Job: a fixed axle for the free-running plastic wheel at the rear of a small robot's track. An M3 x 30 screw passes through it and through a slot in the body's 2.5 mm wall, into a lock nut 4 mm high. The slot is 3.2 mm wide and 7.7 mm long; the axle is slid along it to suit the track's length, then clamped.

Taking the wall's outer face as zero, a loose spacer with a 6.4 mm bore lies from 0 to 6 mm. The wheel's bore is 6.15 mm at its narrowest and ends at a shoulder at 18.7 mm, inside a recess 13 mm across. The axle must keep the wheel from sliding off, yet leave it 0.3 mm of end play at that shoulder. It must not turn with the wheel or pinch it when the screw is tight.

The wheel puts up to 5 N on it, centred at 13.5 mm, and turns at up to 240 rpm, dry. Annual need: 6,000.

A flanged sleeve does the whole job: the screw clamps it end to end against the wall, so the clamping force never reaches the wheel. I turn it from C360 brass bar, which cuts freely and gives the plastic wheel a smooth surface to run on dry.

The body is 6 mm across, which leaves 0.15 mm of play in the wheel. The length follows from the shoulder: 18.7 + 0.3 of end play + 1 of flange = 20 mm. With the wall and nut that makes 26.5 mm, so an M3 x 30 screw reaches right through the nut. The flange is 8 mm across: wide enough to hold the wheel on, and well clear of the 13 mm recess.

The 3.2 mm bore clears the screw. Bending is slight: 5 x 13.5 = 68 N mm on a section of 19.5 mm³ gives 3.5 MPa. A 0.15 mm chamfer at the wall end eases it into the bore.

CAD program (FreeCAD, mm):

```python
"""Long collar. z = 0 is the flange's outer face; the end at z = 20 bears on the wall."""

import FreeCAD as App
import Part
from FreeCAD import Vector

COLLAR_LONG = 20
LONG_BORE = 3.2
COLLAR_D, COLLAR_EDGE, FLANGE_D, FLANGE_T = 6, 0.15, 8, 1
length = COLLAR_LONG
bore = LONG_BORE

sleeve = Part.makeCylinder(FLANGE_D / 2, FLANGE_T)
sleeve = sleeve.fuse(Part.makeCylinder(COLLAR_D / 2, length)).removeSplitter()
end_edges = [e for e in sleeve.Edges if e.CenterOfMass.z > length - 0.01]
sleeve = sleeve.makeChamfer(COLLAR_EDGE, end_edges)
sleeve = sleeve.cut(Part.makeCylinder(bore / 2, length + 2, Vector(0, 0, -1)))

result = sleeve
Part.show(result)
```
